Design the fixed core of a drone's rotor motor, which joins the bearings and the stator to the arm; every gram counts, four go into each aircraft, and 240,000 are needed a year. It stands in a round recess 16.3 mm across, whose floor is the datum, and three M1.6 screws on a 10 mm circle, 120° apart, come up 2 mm through that floor. Two flanged bearings, 5 mm outside and 2.5 mm wide with flanges 6.2 x 0.6 mm, have their outer faces at 0 and 7.9 mm; the stator, with a 6.64 mm bore, fills 4.3 to 7.3 mm, its coils reach down to 3.55 mm, and the motor gives up to 14 mN·m and 1.4 N of lift outdoors.

Both bearings and the stator must share one axis, so the base is a turned part, in 6061-T6 bar. A flange 13.6 mm across and 2.2 mm thick takes the screws' full 2 mm of thread and stays 1.35 mm below the coils. Above it a 7.6 mm shoulder carries the stator at 4.3 mm. A 6.6 mm tube centres the stator, with 0.02 mm all round for adhesive.

The bore is 4.994 mm, a light press for the bearings' outer rings. The lower flange sinks into a recess at the foot and the upper one lies on the tube's end, which puts the bearings' middles 5.4 mm apart. The tube's wall is 0.8 mm.

Torque is no problem: 14 N·mm over three screws at 5 mm is under 1 N each. So I mill three flats between the screws, 4.1 mm from the axis, to save weight. They leave 0.85 mm beside the bearing's recess.

CAD program (build123d, mm):

```python
"""Motor base; z = 0 lies 3.3 mm above the recess's floor, on which the foot stands."""

import math
from build123d import *

SEAT_DEPTH = 3.3
STATOR_BOTTOM = 1
STATOR_STACK = 3
BASE_D, BASE_FLANGE, BASE_SHOULDER, BASE_TUBE, BASE_SCREW_R = 13.6, 2.2, 7.6, 6.6, 5
BASE_FLAT = 4.1  # from the axis to the three flats that lighten the flange between its screws
PRESS_FIT = 0.006
ROTOR_BEARING = (5, 2.5, 6.2, 0.6)
CUT = Mode.SUBTRACT


def polar(r, degrees, about=(0, 0)):
    return about[0] + r * math.cos(math.radians(degrees)), about[1] + r * math.sin(math.radians(degrees))


def brick(x0, x1, y0, y1, z0, z1):
    return Solid.make_box(abs(x1 - x0), abs(y1 - y0), abs(z1 - z0), Plane((min(x0, x1), min(y0, y1), min(z0, z1))))


def turned(profile):
    """A section in radius and height, ready to revolve about z."""
    return Face(Wire.make_polygon([(r, 0, z) for r, z in profile]))


ROTOR_TUBE_TOP = STATOR_BOTTOM + STATOR_STACK
BASE_TAP_ANGLES = (60, 180, 300)
TAP_D = 1.6


def base_profile(flange_d, shoulder_d, tube_d, heights, bearing, sink):
    """The outside and the bore of a motor base, each from the tube's end; heights: foot, flange, shoulder, tube."""
    (foot, flange, shoulder, top), bore, room, lead = heights, (bearing[0] - PRESS_FIT) / 2, bearing[2] / 2 + 0.15, 0.15
    outside = [(tube_d / 2 - lead, top), (tube_d / 2, top - 2 * lead), (tube_d / 2, shoulder), (shoulder_d / 2, shoulder), (shoulder_d / 2, flange), (flange_d / 2, flange), (flange_d / 2, foot)]
    inside = [(bore + 0.1, top), (bore, top - 0.3), (bore, foot + sink + 0.3), (bore + 0.1, foot + sink), (room, foot + sink), (room, foot)]
    return outside, inside


MOTOR_BASE = base_profile(BASE_D, BASE_SHOULDER, BASE_TUBE, (-SEAT_DEPTH, BASE_FLANGE - SEAT_DEPTH, STATOR_BOTTOM, ROTOR_TUBE_TOP), ROTOR_BEARING, ROTOR_BEARING[3])
BASE_TAPS = [polar(BASE_SCREW_R, a) for a in BASE_TAP_ANGLES]


def motor_base(profile, taps, *notches):
    """Flange and bearing tube."""
    with BuildPart() as base:
        revolve(turned([*profile[0], *profile[1][::-1]]), Axis.Z)
        with Locations(*taps):
            Hole(TAP_D / 2)
        for notch in notches:
            add(notch, mode=CUT)
    return base.part


flat = brick(BASE_FLAT, BASE_D, -BASE_D, BASE_D, -SEAT_DEPTH - 1, 0)

result = motor_base(MOTOR_BASE, BASE_TAPS, *(Rot(0, 0, a + 180) * flat for a in BASE_TAP_ANGLES))
```
